We lock a drone's open arm with an over-centre lever, worked by hand.

Datum: the lever's pin; x along the shut lever, y away from the arm.
- Pin: 6 mm, in two flanged bushes 7 mm outside, with 0.5 mm flanges. It passes a lug 10 mm high.
- Rod: pivots at x 74 on an 8 mm trunnion. It lies along the pin line, between lever and arm socket.
- Socket ear: 5.5 mm radius at x 15, y 1. It must stay clear under load.
- Arm tube: 40 mm across, axis about 29 mm below the pin. The lever comes to rest on it.

The rod pushes the two pivots apart with 2 kN. One turn of its adjuster moves 0.3 mm, so the lever must give 0.5 to 1 mm at that load. Gloved fingers must be able to pull it open. It passes close to the frame when folding, so keep it within y 14. 400 a year, outdoors.

The lever must be a link and a spring at once. I put a plain back, 5.2 mm thick and 20 mm high, to one side of the pin line. Its middle is 9.9 mm off that line, so 2 kN bends it with 19.8 N m. Over about 58 mm it gives 2,000 × 9.9² × 58 / (71,000 × 234) = 0.7 mm, as asked.

The stress is 19,800 / 90 + 2,000 / 104 = 239 MPa, and more where the back turns into the ears. R10 fillets ease that corner. 7075 bears it; I mill it and anodise it.

An 11.2 mm channel splits each end into two cheeks, one pair over the lug and one over the rod. The back starts at y 7.3, while the socket's ear reaches 6.5, so there is room as it bows. It ends at y 12.5.

Beyond the trunnion a tab 2 mm thick and 12 mm high runs out to x 98 for the fingers.

CAD program (FreeCAD, mm):

```python
"""Latch lever."""

import math
import FreeCAD as App
import Part
from FreeCAD import Vector

LEAD_IN = 0.3
LEVER_L = 74
LEVER_EYE = 7
LEVER_EAR_R = 5.5
LEVER_H, LEVER_GAP, LEVER_IN, LEVER_OUT, LEVER_BLEND = 20, 11.2, 7.3, 12.5, 10  # the back clears the socket's ear as it bows under the preload, and the side plate as the arm folds
TAB_START, TAB_END, TAB_T, TAB_H = 86, 98, 2, 12
TRUNNION_D = 8
TRUNNION_EAR_R = 6.5
Z = Vector(0, 0, 1)


def outline(corners):
    """A closed outline: (x, y) is a sharp corner, (x, y, r) a rounded one and ((x, y), r) an eye round a pin. With eyes it runs anticlockwise."""
    eyes = [(Vector(*c[0], 0), c[1]) if isinstance(c[0], tuple) else (Vector(*c[:2], 0), 0) for c in corners]
    sides = []
    for (a, ra), (b, rb) in zip(eyes, eyes[1:] + eyes[:1]):
        heading = math.atan2((b - a).y, (b - a).x) + math.asin((ra - rb) / (b - a).Length)
        way = Vector(math.cos(heading), math.sin(heading), 0)
        sides.append([a + way.cross(Z) * ra, b + way.cross(Z) * rb, way])
    for corner, before, after in zip(corners, sides[-1:] + sides, sides):
        if len(corner) == 3:
            back = corner[2] * math.tan(before[2].getAngle(after[2]) / 2)
            before[1], after[0] = before[1] - before[2] * back, after[0] + after[2] * back
    edges = []
    for (start, end, way), after in zip(sides, sides[1:] + sides[:1]):
        edges.append(Part.LineSegment(start, end).toShape())
        chord = after[0] - end
        if chord.Length > 1e-6:
            # the arc leaves along way and turns through twice this angle
            turn = math.atan2(way.cross(chord).z, way.dot(chord))
            middle = end + chord * 0.5 + chord.cross(Z) * (math.tan(turn / 2) / 2)
            edges.append(Part.Arc(end, middle, after[0]).toShape())
    return Part.Face(Part.Wire(edges))


def pin_hole(d, place, height):
    """A reamed hole through a lug of that height, with a lead-in chamfer at both ends."""
    bottom, top = Vector(*place, -height / 2), Vector(*place, height / 2)
    bore = Part.makeCylinder(d / 2, height, bottom)
    return bore.multiFuse([
        Part.makeCone(d / 2 + LEAD_IN, d / 2, LEAD_IN, bottom, Z),
        Part.makeCone(d / 2 + LEAD_IN, d / 2, LEAD_IN, top, -Z),
    ])


tab = LEVER_OUT - 1.5
plan = [((0, 0), LEVER_EAR_R), (7, LEVER_IN, LEVER_BLEND), (LEVER_L - 11, LEVER_IN, LEVER_BLEND), ((LEVER_L, 0), TRUNNION_EAR_R), (LEVER_L + 9, tab - TAB_T, 4.5), (TAB_END, tab - TAB_T), (TAB_END, tab),
        (TAB_START, tab, 8), (TAB_START - 4, LEVER_OUT, 8), (3, LEVER_OUT, 7)]
lever = outline(plan).translated(Vector(0, 0, -LEVER_H / 2)).extrude(Vector(0, 0, LEVER_H))
lever = lever.cut(Part.makeBox(2 * TAB_END, 20, LEVER_GAP, Vector(-TAB_END, LEVER_IN - 20, -LEVER_GAP / 2)))
for z in (TAB_H / 2, -TAB_H / 2 - 10):
    lever = lever.cut(Part.makeBox(20, 40, 10, Vector(TAB_START, -20, z)))
for hole in (pin_hole(LEVER_EYE, (0, 0), LEVER_H), pin_hole(TRUNNION_D, (LEVER_L, 0), LEVER_H)):
    lever = lever.cut(hole)

result = lever.removeSplitter()
Part.show(result)
```
